A loader's arm dips into a tray between two columns. A cover in two halves stands in front of it, and this is the right half. The machine is inside a fence; the cover keeps people from leaning in, yet they must see the gripper.

Datum: midway between the columns, at their front faces, on the cover's lower edge.

- Column: M6 threads at x = 353, heights 50 and 225 mm.
- The other half meets it at x = 0. It is 275 mm high, with its front 292 mm forward and M5 seam screws 270 mm forward at the same two heights.
- The arm sweeps out to x = 380 and 245 mm forward.
- Flat ribs with 7 mm corners are welded inside the upper and lower edges.
- Warning labels need a plain area of about 200 × 150 mm.
- Coolant splash; 120 a year.

One sheet of 1.9 mm DC01, folded three times, makes seam flange, front, side and column flange, so no corner needs a weld. The inside bends have 6 mm radius, which lets the 7 mm corners of the ribs seat fully.

The side stands at x = 506 mm, well outside the arm's 380 mm. The column flange returns to x = 333 mm and covers both M6 screws. At the seam a 32 mm flange turns inwards, so the two halves bolt together out of sight.

For the view, windows of 62 × 36 mm are laser cut: 19 in front at 84 × 50.5 mm pitch and 15 in the side at 74 × 50.5 mm. At least 12 mm of metal stays between them. Six places in the lower outer corner of the front are left uncut, which gives about 211 × 169 mm for labels. The part is powder coated after its ribs are welded in.

The part in CadQuery (millimetres):

```python
"""Right guard."""

import cadquery as cq

GA14 = 1.9
CLEAR = {3: 3.4, 4: 4.5, 5: 5.5, 6: 6.6, 8: 9, 10: 11, 12: 13.5}
COLUMN_X = 353
MID_HALF = 506
MID_DEPTH = 292
MID_H = 275
MID_R = 6
MID_WINDOW, MID_PITCH, MID_FIRST, MID_SIDE_PITCH, MID_SCREWS = (62, 36), (84, 50.5), (88, 36), 74, (50, 225)


def windows(centres, size, r):
    return cq.Sketch().push(centres).rect(*size).reset().vertices().fillet(r).reset()


outer_r = MID_R + GA14

part = (
    cq.Workplane("XY")
    .moveTo(0, 32 - MID_DEPTH)
    .lineTo(0, outer_r - MID_DEPTH)
    .tangentArcPoint((outer_r, -outer_r))
    .lineTo(MID_HALF - outer_r, -MID_DEPTH)
    .tangentArcPoint((outer_r, outer_r))
    .lineTo(MID_HALF, -outer_r)
    .tangentArcPoint((-outer_r, outer_r))
    .lineTo(COLUMN_X - 20, 0)
    .lineTo(COLUMN_X - 20, -GA14)
    .lineTo(MID_HALF - outer_r, -GA14)
    .tangentArcPoint((MID_R, -MID_R))
    .lineTo(MID_HALF - GA14, outer_r - MID_DEPTH)
    .tangentArcPoint((-MID_R, -MID_R))
    .lineTo(outer_r, GA14 - MID_DEPTH)
    .tangentArcPoint((-MID_R, MID_R))
    .lineTo(GA14, 32 - MID_DEPTH)
    .close()
    .extrude(MID_H)
)

cells = [(i, j) for i in range(5) for j in range(5) if i < 3 or j > 2]  # the right half keeps a field for labels
front = [(MID_FIRST[0] + i * MID_PITCH[0], MID_FIRST[1] + j * MID_PITCH[1]) for i, j in cells]
part = part.cut(
    cq.Workplane("XZ", origin=(0, -MID_DEPTH, 0)).placeSketch(windows(front, MID_WINDOW, 2)).extrude(-GA14)
)
flank = [(-MID_DEPTH / 2 + i * MID_SIDE_PITCH, MID_FIRST[1] + j * MID_PITCH[1]) for i in (-1, 0, 1) for j in range(5)]
part = part.cut(
    cq.Workplane("YZ", origin=(MID_HALF, 0, 0)).placeSketch(windows(flank, MID_WINDOW, 2)).extrude(-GA14)
)
part = part.cut(
    cq.Workplane("XZ").pushPoints([(COLUMN_X, z) for z in MID_SCREWS]).circle(CLEAR[6] / 2).extrude(GA14)
)
part = part.cut(
    cq.Workplane("YZ").pushPoints([(22 - MID_DEPTH, z) for z in MID_SCREWS]).circle(CLEAR[5] / 2).extrude(GA14)
)

result = part
```
